The thigh tube of a prosthetic leg, 30 mm across, sits in a steel sleeve that must be squeezed tight round it. The sleeve is 33 mm outside. A slit 1.5 mm wide runs 24 mm down its back from the open end, and above its shoulder it is plain for 31 mm.

Design what does the squeezing. The tube stands on a step inside, so body weight doesn't depend on the grip, but the tube must neither turn nor pull out. Allow 1330 N along the tube. Prosthetists loosen and tighten it with a hex key during fitting. Keep everything within 32 mm of the tube's axis, because trousers go over it. Sweat reaches it. We need 300 a year.

One cross screw through a split ring gives the squeeze and stays easy to reach. An M5 screw at 10 N m pulls with about 10 / (0.2 × 0.005) = 10 kN. That is 10,000 / 14.2 = 704 MPa in its thread, where a stainless A2-70 or an 8.8 screw would yield. So it must be an M5 × 16 socket cap screw of class 12.9, with a zinc flake coat against sweat.

The ring's wall is 2 mm and its width 14 mm, which lies wholly over the slit. The screw sits 21.5 mm from the axis and the far wall 17.5, so that wall may see 10 × 21.5 / 17.5 = 12.3 kN, or 440 MPa on 28 mm². That is too close to the yield of strong aluminium, so I use tempered 42CrMo4, painted black against sweat.

It is milled from a block: outline and 33.04 mm bore first, then the screw hole and a 1.5 mm slit from the side. The lug is 20 mm across. The screw's head seats 7 mm from the slit's middle, and the other half has the thread, so there is no loose nut. The lug reaches 28 mm from the axis.

The part in CadQuery (millimetres):

```python
"""Clamp band."""

import math
import cadquery as cq

LEAD_IN = 0.4

SLEEVE_R = 16.5
SLIT = 1.5
BAND_R, BAND_W, BAND_BORE, LUG_X, LUG_SEAT = 18.5, 14, 2 * SLEEVE_R + 0.04, -21.5, 7
EAR_X, EAR_Y, EAR_R = -22.5, 5, 5
HALF = 15

# direction from each centre to where the upper flank touches its circle
touch = math.atan2(EAR_Y, EAR_X) - math.acos((BAND_R - EAR_R) / math.hypot(EAR_X, EAR_Y))
middle = (touch + math.pi) / 2


def on_ear(angle):
    return EAR_X + EAR_R * math.cos(angle), EAR_Y + EAR_R * math.sin(angle)


def below(point):
    return point[0], -point[1]


flank = (BAND_R * math.cos(touch), BAND_R * math.sin(touch))

band = (
    cq.Workplane("XY")
    .moveTo(*flank)
    .lineTo(*on_ear(touch))
    .threePointArc(on_ear(middle), (EAR_X - EAR_R, EAR_Y))
    .lineTo(EAR_X - EAR_R, -EAR_Y)
    .threePointArc(below(on_ear(middle)), below(on_ear(touch)))
    .lineTo(*below(flank))
    .threePointArc((BAND_R, 0), flank)
    .close()
    .extrude(BAND_W)
    .faces(">Z")
    .workplane(origin=(0, 0, 0))
    .cskHole(BAND_BORE, BAND_BORE + 2 * LEAD_IN, 90)
)

slit = cq.Workplane("XY").box(20, SLIT, BAND_W, centered=(False, True, False)).translate((-30, 0, 0))
band = band.cut(slit)

# Counterbore, clearance hole and thread for the M5 screw across the slit
band = (
    band.copyWorkplane(cq.Workplane("XZ", origin=(0, -HALF, 0)))
    .pushPoints([(LUG_X, BAND_W / 2)])
    .cboreHole(5.5, 9, HALF - LUG_SEAT, depth=HALF)
    .copyWorkplane(cq.Workplane("XZ"))
    .pushPoints([(LUG_X, BAND_W / 2)])
    .hole(5, HALF)
)

result = band
```
